Where the flat lead leaves a servo, users tug and bend it. The solder joints inside must not feel that.

- Lead: three wires side by side, each 1.2 mm across, threaded through before soldering.
- Case: a wall 1.2 mm thick with a hole of 5.4 x 2.6 mm, centred on the lead. The hole is split lengthways between two case parts, which close on this part from above and below.
- Inside, a circuit board begins 2.65 mm behind the wall's outer face. The free height there is 2.3 mm or more either way from the lead's centre.
- Outside, it may stand out by 5 mm. The servo is tilted into a tight frame opening, lead end first, so this end must give way unharmed.

Rubber does both jobs here: it grips the wires, and it bends at the frame's edge. NBR also stands grease.

The neck is 5.4 x 3 mm, in a hole only 2.6 mm high. Closing the case squeezes it by 0.4 mm. Of the 3 mm, 1.2 is wire, so the rubber is squeezed by 22% onto the lead. The neck is 1.4 mm long, so the wall drops in easily.

Behind the wall a flange of 7 x 4.2 x 1 mm stops the part from being pulled out, and ends 0.25 mm short of the board. Outside, a sleeve tapers over 4.3 mm from 6.6 x 4 to 5.6 x 3.2 mm. It is softer toward its tip, so the lead bends in a curve and not at the wall. The lead's slot, 3.6 x 1.2 mm, runs right through and needs a side core in the mould.

The part in build123d (millimetres):

```python
"""Strain relief. Its origin is on the outside of the end wall; the neck lies in the wall, the flange behind it."""

from build123d import *

WALL = 1.2
WIRE_D = 1.2
RELIEF_LENGTH, RELIEF_ROOT, RELIEF_TIP = 4.3, (6.6, 4), (5.6, 3.2)
RELIEF_NECK, RELIEF_FLANGE, RELIEF_FLANGE_THICKNESS, RELIEF_EDGE_R = (5.4, 3), (7, 4.2), 1, 0.6
RELIEF_NECK_LENGTH = WALL + 0.2

with BuildPart() as relief:
    for x, size in ((0, RELIEF_ROOT), (-RELIEF_LENGTH, RELIEF_TIP)):
        with BuildSketch(Plane.YZ.offset(x)):
            RectangleRounded(*size, RELIEF_EDGE_R)
    loft()
    for x, size, length in ((0, RELIEF_NECK, RELIEF_NECK_LENGTH), (RELIEF_NECK_LENGTH, RELIEF_FLANGE, RELIEF_FLANGE_THICKNESS)):
        with BuildSketch(Plane.YZ.offset(x)):
            RectangleRounded(*size, RELIEF_EDGE_R)
        extrude(amount=length)
    with BuildSketch(Plane.YZ):
        SlotOverall(3 * WIRE_D, WIRE_D)
    extrude(amount=RELIEF_LENGTH, both=True, mode=Mode.SUBTRACT)

result = relief.part
```
